- Closes the top of a robot's floor track between its rails, against carton dust and dropped goods.
- Five panels in a row cover 5,600 mm, at 1,120 mm pitch. With 60 tracks a year, that is 300.
- Datum: the panel's centre, x along the track, z = 0 on top of the bearers.
- It lies on two steel bearers along x, each 60 mm wide, centred at y = ±250. Each has M6 threads at x = -538, 0 and 538.
- A carriage passes over it. Its underside is at z = 13, and its spacers hang lower from y = ±454 outward.
- Load: a dropped 20 kg carton at rest. Nobody steps on it.
- Dry hall.

The panel has to be flat, light to lift off and low enough for the carriage. I laser-cut it from 2 mm DC01 sheet, bend two lips and paint it.

It is 1,117 mm long, which leaves 3 mm to the next one, and 900 mm wide, which leaves 4 mm to the spacers on each side. With button heads on top it stands 5.3 mm above the bearers, under the 13 available.

The sheet overhangs each bearer by 170 mm. A lip 25 mm deep stiffens that free edge. Between the bearers the free span is 440 mm: 200 N in the middle, carried by a 300 mm strip, give 200 × 440 / 4 / 200 mm³ = 110 MPa, which the sheet bears.

Six 7 mm holes give the M6 screws half a millimetre of play all round, enough for threads in a welded frame.

The model, in build123d:

```python
"""Cover panel. Here z = 0 is its top face, 2 mm above the top of the bearers."""

import math
from collections import defaultdict, namedtuple
from itertools import pairwise
from build123d import *

Folded = namedtuple("Folded", "t radius path length")  # sheet, inner bend radius, corners (y, z) of its middle plane, length along x
pitches = {4: 0.7, 5: 0.8, 6: 1, 8: 1.25, 10: 1.5, 12: 1.75, 16: 2, 20: 2.5, 24: 3}
bed_length = 5600
cover_count = 5
cover_width = 900
cover_lip = 25
cover_t = 2
cover_gap = 3
cover_pitch = bed_length / cover_count
bearer_y = 250
HERE = Location()


def row(pitch, count):
    return [(k - (count - 1) / 2) * pitch for k in range(count)]


def grid(dx, dy, nx=2, ny=2, about=(0, 0)):
    return [(about[0] + x, about[1] + y) for x in row(dx, nx) for y in row(dy, ny)]


def way(frame, local=(0, 0, 1)):
    """A direction of a frame, seen from outside it."""
    return [round(v, 6) + 0.0 for v in (frame * Pos(*local)).position - frame.position]


def spot(frame, x=0, y=0, z=0):
    return [round(v, 4) + 0.0 for v in (frame * Pos(x, y, z)).position]


Drilled = namedtuple("Drilled", "at along d depth kind pitch")


def holes(points, z, d, depth, kind="through", frame=HERE, pitch=None):
    """Holes that go down from z. kind: through, ream, flat (a counterbore), sink, thread (through) or blind (a thread of that depth)."""
    return [Drilled(spot(frame, x, y, z), way(frame, (0, 0, -1)), d, depth, kind, pitch or pitches.get(d)) for x, y in points]


def tap_drill(hole):
    """Diameter and full depth of the hole under a thread."""
    return round(hole.d - hole.pitch - 0.01, 1), hole.depth + 2 * hole.pitch


def drill_point(d):
    return d / 2 / math.tan(math.radians(59))


def drill(table):
    """Takes a table of holes out of the part that is being built."""
    cutters = defaultdict(list)
    for hole in table:
        plane = Plane(hole.at, z_dir=hole.along)
        if hole.kind == "sink":
            cutters["sink"].append(Solid.make_cone(hole.d / 2, hole.d / 2 - hole.depth, hole.depth, plane))
            continue
        cutters[hole.kind].append(Solid.make_cylinder(hole.d / 2, hole.depth, plane))
        if hole.kind == "blind":
            core, deep = tap_drill(hole)
            cutters["core"].append(Solid.make_cylinder(core / 2, deep, plane))
            cutters["point"].append(Solid.make_cone(core / 2, 0, drill_point(core), plane.offset(deep)))
        if hole.kind == "recess":
            cutters["point"].append(Solid.make_cone(hole.d / 2, 0, drill_point(hole.d), plane.offset(hole.depth)))
    for group in cutters.values():
        add(group, mode=Mode.SUBTRACT)


def folded_section(sheet):
    """The section of a bent sheet: one thickness, radius inside and radius plus thickness outside."""
    path = [Vector(*p) for p in sheet.path]
    normals = [Vector(a.Y - b.Y, b.X - a.X).normalized() for a, b in pairwise(path)]
    mitres = [normals[0], *((a + b) / (1 + a.dot(b)) for a, b in pairwise(normals)), normals[-1]]
    sides = {side: [p + m * (side * sheet.t / 2) for p, m in zip(path, mitres)] for side in (1, -1)}
    face = Face(Wire.make_polygon(sides[-1] + sides[1][::-1]))
    for k, (a, b) in enumerate(pairwise(normals), 1):
        inside = 1 if a.cross(b).Z > 0 else -1
        for side, radius in ((-inside, sheet.radius + sheet.t), (inside, sheet.radius)):
            face = face.fillet_2d(radius, [face.vertices().sort_by_distance(sides[side][k])[0]])
    return Plane.YZ * face


panel_points = grid(cover_pitch / 2 - 22, 2 * bearer_y, 3, 2)
cover_half, cover_mid = (cover_width - cover_t) / 2, -cover_t / 2
cover_sheet = Folded(cover_t, 3, [(-cover_half, -cover_lip), (-cover_half, cover_mid), (cover_half, cover_mid), (cover_half, -cover_lip)], cover_pitch - cover_gap)
cover_panel_holes = holes(panel_points, 0, 7, cover_t)
sheet = cover_sheet
table = cover_panel_holes

with BuildPart() as piece:
    extrude(folded_section(sheet), amount=sheet.length / 2, both=True)
    drill(table)

result = piece.part
```
